- Joins a robot's forearm tube to the reducer that rolls it, with cables passing through the middle.
- Datum: the elbow housing's face, z=0, and the roll axis.
- Fixed part of the reducer: 115 mm flange with screw heads up to z=13, then a 90 mm body up to z=20.
- Turning output: face at z=21, twelve M4 threads on a 57 mm circle. A 40 mm bush stands out of it to z=36 and does the centring.
- Tube: flange face at z=38, 134 mm across, 78 mm pilot bore 4 mm deep. Six M6 screws come from the tube's side on a 120 mm circle, at 45°, 90°, 135°, 225°, 270° and 315°, with a 6 mm dowel at 180°.
- Loads: 84 N m of torque, up to 258 N m of bending.
- Dust and spatter. 800 a year.

Everything here is round about one axis, so I turn it from 6061-T6, which is light at the end of the elbow and holds a thread.

Two screw circles have to share 38 mm of length. The M4 screws go in from the front, in counterbores that leave 11.5 mm of metal under the heads. In bending the worst one takes 4 × 258 / (12 × 0.057) = 1.5 kN. The M6 threads lie outside them, 16 mm deep.

The back is hollowed to 118 mm up to z=15 and to 93 mm up to the output face, which clears the reducer's fixed flange, screw heads and body. The rim reaches back to 1 mm from the housing, so it shields the reducer from spatter.

A 40 mm bore takes the bush, and a 32 mm bore ahead of it passes the cables. A 3 mm spigot centres the tube and the dowel sets its angle. A milled mark shows the joint's zero.

The part in build123d (millimetres):

```python
"""Roll hub."""

import math
from collections import namedtuple
from dataclasses import dataclass
from build123d import *

PLAY = 0.04  # comes off a spigot that slides into its H7 bore
PITCH = {3: 0.5, 4: 0.7, 5: 0.8, 6: 1, 8: 1.25, 10: 1.5, 12: 1, 16: 2, 32: 1.5, 36: 1.5}  # coarse; only M12, M32 and M36 are fine
CLEARANCE = {3: 3.4, 4: 4.5, 5: 5.5, 6: 6.6, 8: 9, 10: 11, 16: 18}
COUNTERBORE = {3: 6.5, 4: 8, 5: 10, 6: 11, 8: 15, 10: 18}
DOWELS = {4: 10, 6: 16, 8: 20}  # ISO 2338: diameter, length; half of each stands in either piece
MARK_W = 1  # milled zero marks: the two of a joint line up at its zero
ROLL_SEAT = -170
HUB_FACE = -208
HUB_D = 134
HUB_PCD = 120
HUB_PILOT = 78
Wave = namedtuple("Wave", "ratio flange flange_t pcd screw count body back out hub hub_pcd hub_screw hub_count bore shaft end end_d end_pcd")
ROLL_REDUCER = Wave(50, 115, 9, 102, 4, 12, 90, 27.5, 21, 76, 57, 4, 12, 29, 35, 33.5, 42, 35.5)
WAVE_RECESS = (5, 2)  # in the output face: so much wider than the shaft, and its depth
WAYS = {"+X": Vector(1, 0, 0), "-X": Vector(-1, 0, 0), "+Y": Vector(0, 1, 0), "-Y": Vector(0, -1, 0), "+Z": Vector(0, 0, 1), "-Z": Vector(0, 0, -1)}
ORIGIN = (0, 0, 0)


def plane(at, up):
    return Plane(origin=at, x_dir=WAYS["+Y" if up[1] == "X" else "+X"], z_dir=WAYS[up])


def seat(at, up, turn=0):
    return plane(at, up).location * Rot(0, 0, turn)


def polar(r, angle):
    return r * math.cos(math.radians(angle)), r * math.sin(math.radians(angle))


def ring(at, up, d, count, start=0):
    """A bolt circle."""
    return [plane(at, up).from_local_coords(polar(d / 2, start + 360 * k / count)) for k in range(count)]


def contour(circles, inset=0):
    """An outline of arcs (x, y, r), anticlockwise, joined by their tangents; a negative radius is a hollow."""
    arcs = [(Vector(x, y), r - inset) for x, y, r in circles]
    if len(arcs) == 1:
        with BuildSketch() as disc:
            with Locations(arcs[0][0]):
                Circle(arcs[0][1])
        return disc.sketch
    tangents = []
    for (a, ra), (b, rb) in zip(arcs, arcs[1:] + arcs[:1]):
        heading = math.atan2((b - a).Y, (b - a).X) + math.asin((ra - rb) / (b - a).length)
        outward = Vector(math.sin(heading), -math.cos(heading))
        tangents.append((a + outward * ra, b + outward * rb))
    with BuildSketch() as outline:
        with BuildLine():
            for (start, end), (following, _) in zip(tangents, tangents[1:] + tangents[:1]):
                Line(start, end)
                TangentArc(end, following, tangent=end - start)
        make_face()
    return outline.sketch


def oblong(size, r, at=(0, 0)):
    """The corner arcs of a rounded rectangle."""
    return [(at[0] + i * (size[0] / 2 - r), at[1] + j * (size[1] / 2 - r), r) for i, j in ((-1, -1), (1, -1), (1, 1), (-1, 1))]


def slab(circles, levels, on=Plane.XY):
    """An outline lofted through levels (height, inset): draft and chamfers of a cast body."""
    with BuildPart() as body:
        for height, inset in levels:
            with BuildSketch(on.offset(height)):
                add(contour(circles, inset))
        loft(ruled=True)
    return body.part


def broken(profile):
    """The corners (r, z) of a half section that is given as (diameter, z) or (diameter, z, chamfer)."""
    points, corners = [Vector(p[0] / 2, p[1]) for p in profile], []
    for k, (given, point) in enumerate(zip(profile, points)):
        ends = [point + (other - point).normalized() * given[2] for other in (points[k - 1], points[(k + 1) % len(points)])] if len(given) > 2 else [point]
        corners += [(end.X, end.Y) for end in ends]
    return corners


def turned(profile, at=ORIGIN, up="+Z"):
    """A half section revolved about an axis."""
    on = plane(at, up)
    with BuildPart() as body:
        with BuildSketch(Plane(on.origin, on.x_dir, -on.y_dir)):
            with BuildLine():
                Polyline(*broken(profile), close=True)
            make_face()
        revolve(axis=Axis(on.origin, on.z_dir))
    return body.part


def block(size, r, z0, z1, at=ORIGIN, up="+Z", draft=0):
    """A rounded block of that size at z1 that widens toward z0 by its draft."""
    return slab(oblong(size, r), [(z0, -abs(z1 - z0) * math.tan(math.radians(draft))), (z1, 0)], plane(at, up))


def half_tooth(module, teeth, shift, backlash, r):
    """Half the angle that a 20 degree involute tooth takes at radius r."""
    pressure, pitch_r = math.radians(20), module * teeth / 2
    local = math.acos(min(pitch_r * math.cos(pressure) / r, 1))
    thickness = module * (math.pi / 2 + 2 * shift * math.tan(pressure)) - backlash
    return math.degrees(thickness / (2 * pitch_r) + math.tan(pressure) - pressure - math.tan(local) + local)


def cut_teeth(gear):
    """Hobs the part being built; a gap lies on +X."""
    module, teeth, shift, backlash, start, end = gear
    root, tip = module * (teeth / 2 + shift - 1.25), module * (teeth / 2 + shift + 1.1)
    foot = max(module * teeth / 2 * math.cos(math.radians(20)), root)
    flank = [polar(r, 180 / teeth - half_tooth(module, teeth, shift, backlash, r)) for r in (foot, (foot + tip) / 2, tip)]
    floor = polar(root, 180 / teeth - half_tooth(module, teeth, shift, backlash, foot))
    with BuildSketch() as gap:
        with BuildLine():
            ThreePointArc(*flank)
            if foot > root:
                Line(floor, flank[0])
            mirror(about=Plane.XZ)
            Line(floor, (floor[0], -floor[1]))
            Polyline(flank[2], (tip + module, 0), (flank[2][0], -flank[2][1]))
        make_face()
    with BuildSketch(Plane.XY.offset(start)) as gaps:
        with PolarLocations(0, teeth):
            add(gap.sketch)
    extrude(gaps.sketch, end - start, dir=(0, 0, 1), mode=Mode.SUBTRACT)


DRILL_POINT, JOBBER_POINT = 0.18, 0.3  # of the diameter: at 140 degrees, and at 118 on the drill press and before a reamer


@dataclass
class Cut:
    kind: str  # face, pocket, slot and track (as wide as their mill), slit (sawn), bore, spot (flat-bottomed), drill, ream, tap or edge (a chamfer)
    name: str
    up: str  # the side that the tool comes from
    spots: list  # on the face where it starts
    size: object  # diameter, thread, or (length, width)
    depth: float = 0
    over: float = 0  # stock that may stand above the spots
    cored: float = 0  # diameter that is open already
    island: float = 0  # diameter of a spigot that stays
    fit: bool = False  # H7, with a lead-in
    through: bool = False
    r: float = 0  # a pocket's corners
    tilt: Location = None  # of the drill jig, for holes that are slanted
    point: float = DRILL_POINT
    path: list = None  # the outline that a track or an edge follows
    mouth: bool = False  # the edge is that of an opening
    short: float = 1  # a reamer stops so far short of the drill's cone

    def seats(self):
        return [(self.tilt or Location()) * seat(spot, self.up) for spot in self.spots]


LEAD_IN = 0.6


def tap_drill(thread):
    return round(thread - PITCH[thread] + 0.001, 1)


def ream_drill(d):
    return round(d - 0.1, 1)


def cutter(cut):
    """What a feature takes away, at the origin."""
    d, low, top = cut.size, -cut.depth, cut.over
    if cut.kind in ("face", "pocket"):
        return block(cut.size, cut.r or 0.5, low, top)
    if cut.kind in ("slot", "slit"):
        with BuildPart() as slot:
            with BuildSketch(Plane.XY.offset(low)):
                SlotOverall(max(d), min(d), rotation=90 * (d[1] > d[0]))
            extrude(amount=top - low)
        return slot.part
    if cut.kind == "track":
        with BuildPart() as track:
            with BuildSketch(Plane.XY.offset(low)):
                add(contour(cut.path, -d / 2))
                add(contour(cut.path, d / 2), mode=Mode.SUBTRACT)
            extrude(amount=top - low)
        return track.part
    if cut.kind == "edge":
        side = -1 if cut.mouth else 1
        tip = side * (d + low)
        bevel, wall = slab(cut.path, [(low, tip), (top, side * (d + top))]), slab(cut.path, [(low, tip - side * d), (top, tip - side * d)])
        with BuildPart() as edge:
            add(bevel if cut.mouth else wall)
            add(wall if cut.mouth else bevel, mode=Mode.SUBTRACT)
        return edge.part
    if cut.kind == "tap" and not cut.through:
        core, end = tap_drill(d), low - 3 * PITCH[d]
        return turned([(0, top), (d, top), (d, low), (core, low), (core, end), (0, end - DRILL_POINT * core)])
    if cut.kind == "ream" and not cut.through:
        core, end = ream_drill(d), low - cut.short
        return turned([(0, top), (d, top), (d, low), (core, low), (core, end), (0, end - JOBBER_POINT * core)])
    if cut.island:
        return turned([(cut.island - 2 * LEAD_IN, top), (d, top), (d, low), (cut.island, low), (cut.island, -LEAD_IN)])
    mouth = [(d + 2 * LEAD_IN, 0), (d, -LEAD_IN)] if cut.fit else [(d, top)]
    return turned([(0, mouth[0][1]), *mouth, (d, low), (0, low - cut.point * d * (cut.kind == "drill" and not cut.through))])


def machine(cuts):
    """Cuts the features into the part being built."""
    if cuts:
        add([place * tool for cut in cuts for tool in cutter(cut).solids() for place in cut.seats()], mode=Mode.SUBTRACT)


def dowel_holes(name, up, spots, d, tilt=None, **more):
    return Cut("ream", name, up, spots, d, DOWELS[d] / 2 + 0.5, tilt=tilt, **more)


HUB_ANGLES = (45, 90, 135, 225, 270, 315)  # from +X, where the zero mark lies
HUB_DOWEL = polar(HUB_PCD / 2, 180)


def cut_groove(groove):
    add(turned([(groove.d, groove.start), (2 * groove.d, groove.start), (2 * groove.d, groove.end), (groove.d, groove.end)]), mode=Mode.SUBTRACT)


HUB_L, HUB_SCREW_Z = ROLL_SEAT - HUB_FACE, ROLL_REDUCER.out + 11.5
BUSH_D = ROLL_REDUCER.shaft + WAVE_RECESS[0]
BUSH_END = 36
ROLL_HUB = [(118, 1, 0.5), (HUB_D, 1, 1), (HUB_D, HUB_L, 0.4), (HUB_PILOT - PLAY, HUB_L), (HUB_PILOT - PLAY, HUB_L + 3, 0.6), (32, HUB_L + 3, 1), (32, BUSH_END + 0.1),
            (BUSH_D, BUSH_END + 0.1), (BUSH_D, ROLL_REDUCER.out, 0.6), (93, ROLL_REDUCER.out), (93, 15), (118, 15)]


def roll_hub_cuts():
    spots = ring((0, 0, HUB_SCREW_Z), "+Z", ROLL_REDUCER.hub_pcd, ROLL_REDUCER.hub_count)
    return [
        Cut("spot", "counterbores", "+Z", spots, COUNTERBORE[4], over=HUB_L + 3 - HUB_SCREW_Z),
        Cut("drill", "output screws", "+Z", spots, CLEARANCE[4], HUB_SCREW_Z - ROLL_REDUCER.out, through=True),
        Cut("tap", "tube screws", "+Z", [(*polar(HUB_PCD / 2, angle), HUB_L) for angle in HUB_ANGLES], 6, 16),
        dowel_holes("dowel", "+Z", [(*HUB_DOWEL, HUB_L)], 6),
        Cut("slot", "zero mark", "-Z", [(HUB_D / 2 - 2, 0, 1)], (7, MARK_W), 2),
    ]


profile = ROLL_HUB
cuts = roll_hub_cuts()
teeth = None
groove = None
back_groove = None

with BuildPart() as piece:
    add(turned(profile))
    for band in filter(None, (groove, back_groove)):
        cut_groove(band)
    if teeth:
        cut_teeth(teeth)
    machine(cuts)

result = piece.part
```
